Design the plate that ties one wheel corner of a rover into its hull frame. It fills an opening in a welded frame of 20 mm square 6061 tubes, flush with their outer faces. Measure along the hull from the axle line, and up from the hull's underside. The opening runs from -98.5 to 98.5 mm and from 23 to 385.5 mm. A 1.5 mm skin covers the outside.

- A 6061 drive housing, 70 mm across, passes through at 0, 64 and is welded in there. It reacts 64 N m.
- Suspension brackets are held by M6 screws from outside at ±72, at heights 35, 193 and 215. Each bracket has a foot 42 mm high with two screws, 22 mm apart; the lower brackets' second screws go through the frame's bottom tube, at height 13. Each bracket takes 1,000 N, 29.5 mm outside the plate.
- Lamps need M6 through-bolts at 76 mm towards the hull's end, at heights 340 and 367 at the stern, and at 367 only at the bow.

There are four corners on the one rover we build each year, two of each hand. Keep the weight down.

The bracket screws set the thickness. They enter from outside, and a nut behind each would be one more thing to hold, so I tap the plate. At 8 mm it gives an M6 thread 1.3 diameters of depth. A bracket's 1,000 N at 29.5 mm pulls about 840 N on its upper screw, which is light for that thread.

The plate is laser-cut 6061-T6, 196 × 361.5 mm, to weld to the frame. At the opening's full 197 × 362.5 mm it wouldn't go into the welded frame, so I leave 0.5 mm a side, which the weld closes. The housing gets a 70.3 mm hole. The six bracket holes, drawn at the thread's full 6 mm, are left out of the laser cutting. They are drilled 5 mm and tapped through the skin after welding, so they line up.

Between the loaded points I cut the plate away. The windows have 12 mm corners and save about 0.73 kg. Full-width bands remain at the upper brackets and round the housing. The top window narrows to 124 mm beside the lamp holes, leaving 10.7 mm of metal there.

Lamp holes on both sides make the plate symmetrical, so one part serves all four corners.

The part in FreeCAD (millimetres):

```python
"""Corner plate. Takes the wishbone brackets and the drive cup of one corner"""

import FreeCAD as App
import Part
from FreeCAD import Vector

LENGTH = 1300
HEIGHT = 410
SKIN = 1.5
FLOOR_T, DECK_T = 3, 3
GASKET_GAP = 1.5
TUBE = 20
FRAME_TOP = HEIGHT - DECK_T - GASKET_GAP
FRAME_Y = LENGTH / 2 - SKIN - TUBE / 2
LOW_Z, HIGH_Z = FLOOR_T + TUBE / 2, FRAME_TOP - TUBE / 2
MID_Z = (LOW_Z + HIGH_Z) / 2
AXLE_Y = 530
SIDE_POST_Y = 2 * AXLE_Y - FRAME_Y
PLATE_T = 8  # corner plate
WELD_GAP = 0.5  # on each side, so that the plate goes into the welded frame
LOW_PIVOT_Z = 24
PIVOT_RISE = 180
PIVOT_Y = 72
BRACKET_SCREW = LOW_PIVOT_Z - LOW_Z
DRIVE_Z = 64
CUP_D = 70
LAMP_Y, LAMP_Z, LAMP_EAR_Z = 606, 367, 340
RAIL_TOP = LOW_Z + TUBE / 2
CLEAR = {2.9: 3.4, 3: 3.4, 4: 4.5, 4.2: 4.8, 5: 5.5, 6: 6.6, 8: 9, 10: 11}


def four(x, y):
    return [(a * x, b * y) for a in (-1, 1) for b in (-1, 1)]


def discs(d, points):
    return [Part.makeCylinder(d / 2, PLATE_T, Vector(0, y, z), Vector(1, 0, 0)) for y, z in points]


def pad(w, h, z, r=0):
    box = Part.makeBox(PLATE_T, w, h, Vector(0, -w / 2, z - h / 2))
    if r:
        corners = [e for e in box.Edges if e.BoundBox.XLength > PLATE_T / 2]
        box = box.makeFillet(r, corners)
    return box


BRACKET_HOLES = [(y, LOW_PIVOT_Z + rise + z) for rise in (0, PIVOT_RISE) for y, z in four(PIVOT_Y, BRACKET_SCREW)]
TAPPED_BRACKET_HOLES = [(y, z) for y, z in BRACKET_HOLES if z > RAIL_TOP]

lamp_y = LAMP_Y - AXLE_Y
plate = pad(FRAME_Y - SIDE_POST_Y - TUBE - 2 * WELD_GAP, HIGH_Z - LOW_Z - TUBE - 2 * WELD_GAP, MID_Z)
plate = plate.cut(discs(CUP_D + 0.3, [(0, DRIVE_Z)]))
for w, h, z in ((124, 138, 304), (164, 88, 279), (96, 31, 205.5), (164, 66, 143)):
    plate = plate.cut(pad(w, h, z, r=12))
plate = plate.cut(discs(6, TAPPED_BRACKET_HOLES))
plate = plate.cut(discs(CLEAR[6], [(y, z) for y in (-lamp_y, lamp_y) for z in (LAMP_Z, LAMP_EAR_Z)]))

result = plate.removeSplitter()
Part.show(result)
```
